The two skins of a drone's wing need something to be glued to along the fixed part of the trailing edge, inboard of the aileron. Design that filler. Two per aircraft make 240 a year.

Measured from the trailing edge (Y forward is negative) and from the aircraft's centre (X):
- The wing root is at X 176 and the aileron starts at X 902.
- The skins are 0.8 mm thick. Their outer faces are 1.7 mm apart at the trailing edge and open by 0.224 mm for each mm forward.
- The middle between them rises by 0.06 mm per mm forward.
- The ribs end at Y -22.

The load is only air pressure and hands that lift the wing by its edge. Rain can reach its ends, at the wing's root joint and beside the aileron, and its rear face, through the slit between the skins at the trailing edge.

The section is the same from end to end, so it can be a sawn strip. I choose spruce: it is light and straight-grained, glues well and costs little. Two bevel cuts and a cut to 725.6 mm finish it, which leaves 0.2 mm free at each end. Bare spruce soaks up water, most of all through its end grain, so both ends and the rear face get a thin coat of epoxy before the strip is glued in.

Its faces lie 0.15 mm inside the skins, for glue. In front it starts 0.15 mm behind the ribs, where it is 4.7 mm thick.

It could run on toward the trailing edge, but the space between the skins shrinks to 0.1 mm there and the wood would end in a feather that splits. I stop it at Y -9, where it is still 1.8 mm thick. That gives nearly 13 mm of glue width on each skin. The section follows the slope of the middle line, so both glue lines stay even.

CAD program (build123d, mm):

```python
"""Wing edge strip."""

from functools import cache
from build123d import *

BOND = 0.15  # glue line
SKIN = 0.8
EDGE = 0.85  # half the thickness of a trailing edge
FLAP, FLAP_R = 55, 7  # control surfaces: hinge to trailing edge, nose radius
WING = dict(root=(176, 365, 55), tip=(1618, 260, 31), camber=0.025, flap=(902, 1604))  # X, chord, thickness
TAIL = dict(root=(67, 261, 31), tip=(500, 179, 22), camber=0, flap=(130, 486))
PANELS = {"wing": WING, "tail": TAIL}
RIB_END, EDGE_STRIP_END = -22, -9  # between these Y a wedge laps the seam of a trailing edge
WEDGE = (FLAP_R - EDGE) / FLAP


def tail_slope(name):
    """The slope of the mean line over the control surface."""
    return 2.4 * PANELS[name]["camber"]


CORE = SKIN + BOND  # from a panel's outer face to what is bonded inside it
END_GAP = 0.2  # left free at each end of the strip


def edge_strip_section(name):
    corners = zip((RIB_END + BOND, EDGE_STRIP_END, EDGE_STRIP_END, RIB_END + BOND), (-1, -1, 1, 1))
    return [(y, face * (EDGE - WEDGE * y - CORE) - tail_slope(name) * y) for y, face in corners]


def edge_strip_length(name):
    return PANELS[name]["flap"][0] - PANELS[name]["root"][0] - 2 * END_GAP


@cache
def make_edge_strip(name):
    """A wedge in the trailing edge, from the root to the control surface; both skins are bonded to it.

    X = 0 is the strip's middle, which in the wing lies 539 from the aircraft's centre; Y = 0 is the trailing edge.
    """
    with BuildPart() as strip:
        with BuildSketch(Plane.YZ):
            Polygon(*edge_strip_section(name), align=None)
        extrude(amount=edge_strip_length(name) / 2, both=True)
    return strip.part


result = make_edge_strip('wing')
```
